We need the carriage that joins a valve's side handle to its push rod. It slides 179 mm in a tube and turns 45° at each end, while the rod must not turn or be bent. All sizes start where the handle's axis crosses the rod's.

- Tube: 56 mm bore, for split guide rings 8 x 1.5 mm. Free length is 43 mm toward the valve and 31 mm outward.
- Rod: a 10 mm journal from −12 to +12.2 mm, between a 14 mm shoulder and an 18 mm washer with its nut. At the inner end of travel, a 20 mm bush reaches in to −13 mm.
- Handle: M12 x 1.25 stud, its end 10 mm from the rod's axis and its shoulder at 26 mm. A 19.7 mm roller sits round it.
- Brake: two 8 mm pads, 7 mm long, on springs 7.5 mm wide and 13 mm long, square to the handle.

The grip takes 200 N at 120 mm. 80 °C; 20,000 cycles; 1,500 a year.

The handle's lever must go into the tube and only its push into the rod. That sets the layout: a long body on two guide rings, with a loose hub in the middle. It is turned from 6061-T6, cross-drilled and anodised.

- **Body:** 55 mm across and 70 mm long. The ring grooves are 57.8 mm apart, so 200 N x 120 mm = 24 Nm becomes 415 N on each ring.
- **Hub:** 24 mm long with a 10.6 mm bore. The 0.3 mm radial play on the journal keeps the lever off the rod, and 0.2 mm end play lets the hub turn.
- **Recesses:** 24 mm wide at both ends. One swallows the bush at the end of travel, the other the washer and nut.
- **Handle seat:** a 20 mm flat, 26 mm from the axis, gives the stud's shoulder a square face. The threaded hole ends 1.2 mm short of the hub's bore.
- **Pad holes:** 8.2 mm wide, with floors 8 mm from the axis to suit the springs.

The model, in FreeCAD:

```python
"""Slider. Along X, the handle along Z. Two guide rings, far apart, pass the handle's lever to the tube; the greased hub only pushes and pulls the shaft."""

import FreeCAD as App
import Part
from FreeCAD import Vector

TUBE_BORE = 56
SLOT_W = 20
SLIDER_D, SLIDER_IN, SLIDER_OUT, SLIDER_FLAT = 55, 42, 28, 26
HUB = 12
HUB_BORE = 10.6
HUB_RECESS = 24
RING_SEAT = 52.9
RING_GROOVE = 8.2
RING_LIP = 2
PAD_HOLE = 8.2
PAD_FLOOR = 8
FOOT_D = 12
STUD_HOLE = 19.5
RING_X = RING_LIP + RING_GROOVE / 2 - SLIDER_IN, SLIDER_OUT - RING_LIP - RING_GROOVE / 2


def ring(outside, bore, length):
    return Part.makeCylinder(outside / 2, length).cut(Part.makeCylinder(bore / 2, length))


r, bore, recess = SLIDER_D / 2, HUB_BORE / 2, HUB_RECESS / 2
length = SLIDER_IN + SLIDER_OUT
inner_end = Vector(0, 0, -SLIDER_IN)

# The turned body, about Z, then laid along X
slider = Part.makeCylinder(r, length, inner_end)
slider = slider.makeChamfer(0.5, [e for e in slider.Edges if isinstance(e.Curve, Part.Circle)])
slider = slider.cut(Part.makeCylinder(bore, length, inner_end))
slider = slider.cut(Part.makeCylinder(recess, SLIDER_IN - HUB, inner_end))
slider = slider.cut(Part.makeCylinder(recess, SLIDER_OUT - HUB, Vector(0, 0, HUB)))
for x in RING_X:
    groove = ring(TUBE_BORE, RING_SEAT, RING_GROOVE)
    slider = slider.cut(groove.translated(Vector(0, 0, x - RING_GROOVE / 2)))
slider.rotate(Vector(0, 0, 0), Vector(0, 1, 0), 90)

# The handle's seat and stud hole
slider = slider.cut(Part.makeCylinder(SLOT_W / 2, 5, Vector(0, 0, SLIDER_FLAT)))
slider = slider.cut(Part.makeCylinder(FOOT_D / 2, STUD_HOLE, Vector(0, 0, SLIDER_FLAT - STUD_HOLE)))

# The pad holes, one on each side
for side in (-1, 1):
    slider = slider.cut(Part.makeCylinder(PAD_HOLE / 2, r, Vector(0, side * PAD_FLOOR, 0), Vector(0, side, 0)))

result = slider
Part.show(result)
```
